A spring can helps a robot lift its arm. Two nested compression springs pull a rod into the can, and this part closes the end where the rod comes out.

Datum: the rod's axis.
- The can's cast collar is an eight-sided face, 390 x 386 mm, with eight M12 threads at (±175, ±77) and (±77, ±175).
- A loose spring seat, 344 mm across, lies level with the collar and pushes outward with up to 41 kN. The springs press at a mean radius of about 130 mm. Even with the rod fully in they push with about 8 kN, and they need about 100 mm more to go slack.
- The rod's guide has a spigot of 69.96 mm and a 110 mm flange outside, held by four M6 screws on 88 mm at 45°. It must stay square to the can.
- The rod ends in a screwed-on eye, pinned to the arm and too wide for the guide. With the rod fully in, the eye stands 4.5 mm from the guide's flange. Six M10 threads in the can's rear take bolts that hold the piston on the rod's inner end.
- The can swings between two walls 396 mm apart.
- Painted, in a dusty hall; 200 a year.

The job is a flat lid under load with a precise hole in the middle, so I cut it from 35 mm S355 plate and mill only what has to be accurate.

The outline repeats the collar's eight sides, 390 mm at the widest, and so passes between the walls with 3 mm on each side. Eight M12 screws share 41 kN, about 5 kN each.

Across the middle, the springs push at about 130 mm radius and the screws hold at 191 mm. That bends the section by 20.5 kN × 0.64 × 61 mm = 800 N m. The 320 mm beside the bore, 30 mm thick, sees 800,000 / 48,000 = 17 MPa. Strength would allow a thinner plate; the thickness gives the guide a 70 mm bore 30 mm long to stand square in, and depth for its M6 threads.

Both faces are milled flat and parallel, down to 30 mm, because the plate stands on the collar with one and the guide's flange on the other; a rolled face would tilt the guide. The bore is milled square to them, and the outline's edges are broken before painting. The bore, the inner face and the guide's seat are masked: paint would fill the spigot's 0.04 mm of play.

One hazard stands. The M12 x 50 screws leave their threads after 20 mm, long before the springs are slack, so with the eye off, or the rod further out, the plate flies at whoever undoes them, and a plain plate would not say so. A warning is therefore cut into its outer face above the guide, in capitals 10 mm high and 0.5 mm deep, picked out in black after painting: springs under load, lock piston, take eye off, let out on long rods only. The eye must come off first, or it stops the guide after 4.5 mm and keeps the springs loaded. With the rod fully in and the arm propped, six M10 bolts are run in through the can's rear until they bear on the piston; then the can comes off the robot and the eye off the rod. Now four M12 threaded rods 200 mm long take the place of four screws, one at a time; then the other four come out and the plate is let out evenly on the rods' nuts. It goes on the same way, before the eye.

CAD program (build123d, mm):

```python
"""Front plate."""

import math
from typing import NamedTuple
from build123d import *

PITCH = {3: 0.5, 4: 0.7, 5: 0.8, 6: 1, 8: 1.25, 10: 1.5, 12: 1.75, 16: 2, 18: 1, 20: 2.5, 24: 3, 30: 1.5}
CLEAR = {3: 3.4, 4: 4.5, 5: 5.5, 6: 6.6, 8: 9, 10: 11, 12: 13.5, 16: 17.5, 20: 24}
SINK = {5: 10, 6: 11, 8: 15, 10: 18, 12: 21, 16: 26, 20: 42}
LEAD = 0.8  # lead-in chamfer of bores


class Holes(NamedTuple):
    """Like holes in a face that looks along `way` at `level`. kind: clear (for a screw of size d), plain, blind, tap, ream; the last two are blind unless `through` follows."""
    way: str
    level: float
    at: list
    d: float
    depth: float
    kind: str = "clear"
    sink: float = 0
    seat: float = 0  # a counterbore that is wider than usual, for a washer

    @property
    def counterbore(self):
        return self.seat or SINK[self.d]

    @property
    def drill(self):
        return CLEAR[self.d] if self.kind == "clear" else self.d - PITCH[self.d] if "tap" in self.kind else round(self.d) - 0.25 if "ream" in self.kind else self.d

    @property
    def drill_depth(self):
        return self.depth + (2.5 * PITCH[self.d] if self.kind == "tap" else 1 if self.kind in ("ream", "blind") else 0)

    def tapped(self, depth, kind="tap", level=None):
        """The threads of these screws in the piece underneath."""
        return Holes(self.way, self.level - sign(self.way) * self.depth if level is None else level, self.at, self.d, depth, kind)


class Bore(NamedTuple):
    """A machined seat with a lead-in."""
    way: str
    level: float
    d: float
    depth: float
    at: tuple = (0, 0)
    lead: float = LEAD


def sign(way):
    return -1 if way[0] == "-" else 1


def spot(way, level, at=(0, 0)):
    """The point at `level` on an axis; `at` holds the other two coordinates in the order x, y, z."""
    u, v = at
    return Vector({"X": (level, u, v), "Y": (u, level, v), "Z": (u, v, level)}[way[-1]])


def along(way, level=0, at=(0, 0), spin=0):
    """Lays a piece's z along `way`."""
    plane = Plane(spot(way, level, at), x_dir=(0, 1, 0) if way[-1] == "X" else (1, 0, 0), z_dir=spot(way, sign(way)))
    return plane.location * Rot(0, 0, spin)


def polar(radius, angle, at=(0, 0)):
    return at[0] + radius * math.cos(math.radians(angle)), at[1] + radius * math.sin(math.radians(angle))


def circle(pcd, count, start=0, at=(0, 0)):
    return [polar(pcd / 2, start + 360 * k / count, at) for k in range(count)]


def corners(u, v, at=(0, 0)):
    return [(at[0] + a * u, at[1] + b * v) for a, b in ((1, 1), (-1, 1), (-1, -1), (1, -1))]


def outline(points):
    """A face through corners (u, v) or (u, v, radius)."""
    turns = []
    if sum(a[0] * b[1] - a[1] * b[0] for a, b in zip(points, points[1:] + points[:1])) < 0:
        points = points[::-1]
    for a, b, c in zip(points[-1:] + points[:-1], points, points[1:] + points[:1]):
        corner = Vector(b[:2])
        if len(b) < 3 or not b[2]:
            turns.append([corner])
            continue
        back, on = (Vector(a[:2]) - corner).normalized(), (Vector(c[:2]) - corner).normalized()
        half = math.radians(back.get_angle(on)) / 2
        leg = b[2] / math.tan(half)
        turns.append([corner + back * leg, corner + (back + on).normalized() * (b[2] / math.sin(half) - b[2]), corner + on * leg])
    edges = []
    for turn, following in zip(turns, turns[1:] + turns[:1]):
        edges += [Edge.make_three_point_arc(*turn)] if len(turn) == 3 else []
        edges += [Edge.make_line(turn[-1], following[0])] if (turn[-1] - following[0]).length > 1e-6 else []
    return Face(Wire(edges))


def revolved(profile):
    return Solid.revolve(Plane.XZ * outline(profile), 360, Axis.Z)


def spun(profile, way="Z", level=0, at=(0, 0), mode=Mode.ADD):
    """Revolves corners (radius, height[, corner radius]) about an axis."""
    add(along(way, level, at, 37) * revolved(profile), mode=mode)


def bores(*seats):
    for s in seats:
        r = s.d / 2
        mouth = [(0, 0), (r + s.lead, 0), (r, -s.lead)] if s.lead else [(0, 0), (r, 0)]
        spun(mouth + [(r, -s.depth), (0, -s.depth)], s.way, s.level, s.at, Mode.SUBTRACT)


def holes(*tables):
    for h in tables:
        r, core = (h.d if "tap" in h.kind or "ream" in h.kind else h.drill) / 2, h.drill / 2
        mouth = [(h.counterbore / 2, 0), (h.counterbore / 2, -h.sink), (r, -h.sink)] if h.sink else [(r, 0)]
        foot = [(core, -h.depth), (core, -h.drill_depth), (0, -h.drill_depth - 0.6 * core * (h.drill <= 25))] if h.drill_depth > h.depth else [(0, -h.depth)]
        tool = revolved([(0, 0), *mouth, (r, -h.depth), *foot])
        add([along(h.way, h.level, at) * tool for at in h.at], mode=Mode.SUBTRACT)


COLLAR_OUTLINE = [(a * y, b * z, r) for a, b in corners(1, 1) for y, z, r in [(195, 0, 0), (192, 84, 14), (84, 193, 14)][::a * b] if z or a * b > 0]
FRONT_T = 30
FRONT_HOLES = Holes("+Z", FRONT_T, [p for y, z in ((175, 77), (77, 175)) for p in corners(y, z)], 12, FRONT_T)
GUIDE_D = 70
GUIDE_HOLES = Holes("+Z", 12, circle(88, 4, 45), 6, 12, sink=6.5)
GUIDE_TAPS = GUIDE_HOLES.tapped(14, level=FRONT_T)
FRONT_BORE = Bore("+Z", FRONT_T, GUIDE_D, FRONT_T)
WARNING = [("SPRINGS UNDER LOAD", 140), ("LOCK PISTON, TAKE EYE OFF,", 120), ("LET OUT ON LONG RODS ONLY", 100)]  # lines and their heights above the rod's axis
LETTER, LETTER_DEEP = 14, 0.5  # this font size gives capitals 10 high

with BuildPart() as plate:
    extrude(outline(COLLAR_OUTLINE), FRONT_T)
    bores(FRONT_BORE)
    holes(FRONT_HOLES, GUIDE_TAPS)
    with BuildSketch(Plane.XY.offset(FRONT_T)):
        for line, height in WARNING:
            with Locations((0, height)):
                Text(line, LETTER)
    extrude(amount=-LETTER_DEEP, mode=Mode.SUBTRACT)

result = plate.part
```
